- Keeps fingers and tools off the thin foil edges of a vacuum bellows until the unit is fitted, then is thrown away.
- Positions from the flange's air face: mounting plate up to 11 mm; neck, 56 mm across, to 21.5; collar to 25.5; foil folds, 52 mm across, to 70.5; end cap, 56 mm across, to 96.5.
- The cap can drift out to 102.5 mm in handling.
- It must stay on in transit, come off by hand along the axis without tools, and leave no marks or residue.
- Packed in clean bags; no load beyond handling.
- 300 a year.

This is a throwaway cover, so it should be one piece with no fastener. I cut a rectangle of 0.3 mm PET film, about 237 by 84 mm, and curl it with heat. At 300 a year that needs a plain mandrel and no mould.

The curl sits at 56 mm inside, directly on the neck and the cap, and so stands 2 mm clear of the folds. It goes round once and laps itself by a quarter turn, so no gap opens over the foil. The last 15 mm stays straight and stands off the roll.

Setting the film on a mandrel of 20 mm radius makes it want to close tighter than it sits, and that grip holds it on without tape or glue.

The 84 mm length runs from 12 to 96 mm, so the sleeve is fitted with its end 1 mm off the plate. It overlaps the neck by 9.5 mm and stops 0.5 mm short of the cap's outer end. If the cap carries the sleeve 6 mm along with it, the sleeve starts at 18 mm, still has 3.5 mm of neck under it and still covers all the foil. A sleeve fitted from 19 mm overlaps the neck by only 2.5 mm: carried 6 mm, its end is 3.5 mm clear of the neck, so the film's grip closes it on to the folds and the 2 mm of clearance is lost there. If the cap drifts out without the sleeve, its 56 mm part starts at 80.5 mm, after a 4 mm collar, and the film still overlaps that part by 15.5 mm. The model draws the sleeve alone, measured from its own end.

CAD program (FreeCAD, mm):

```python
"""Guard sleeve. z = 0 is its end on the neck, fitted 12 mm from the flange's air face; z runs towards the end cap."""

import FreeCAD as App
import Part
from FreeCAD import Vector

NECK_D = 56  # also the end cap's diameter
SLEEVE_L = 84
SLEEVE_T = 0.3
SLEEVE_CURLS = [(NECK_D / 2, 270, 0.5), (NECK_D / 2 + 0.2, 180, 15)]  # inner radius, angle, straight after it

Z = Vector(0, 0, 1)

# at runs along the middle of the sheet, outward points away from the curl's centre
at, heading, outward = Vector((NECK_D + SLEEVE_T) / 2, 0, 0), Vector(0, -1, 0), Vector(1, 0, 0)
start = Part.makeLine(at - outward * (SLEEVE_T / 2), at + outward * (SLEEVE_T / 2))
inside, outside = [], []
for radius, angle, straight in SLEEVE_CURLS:
    centre = at - outward * (radius + SLEEVE_T / 2)
    middle = App.Rotation(Z, -angle / 2).multVec(outward)
    turn = App.Rotation(Z, -angle)
    end = turn.multVec(outward)
    heading = turn.multVec(heading)
    for side, r in ((inside, radius), (outside, radius + SLEEVE_T)):
        curl_end = centre + end * r
        side.append(Part.Arc(centre + outward * r, centre + middle * r, curl_end).toShape())
        side.append(Part.makeLine(curl_end, curl_end + heading * straight))
    at = centre + end * (radius + SLEEVE_T / 2) + heading * straight
    outward = end
finish = Part.makeLine(at + outward * (SLEEVE_T / 2), at - outward * (SLEEVE_T / 2))

profile = Part.Face(Part.Wire([start] + outside + [finish] + inside[::-1]))
sleeve = profile.extrude(Vector(0, 0, SLEEVE_L))

result = sleeve
Part.show(result)
```
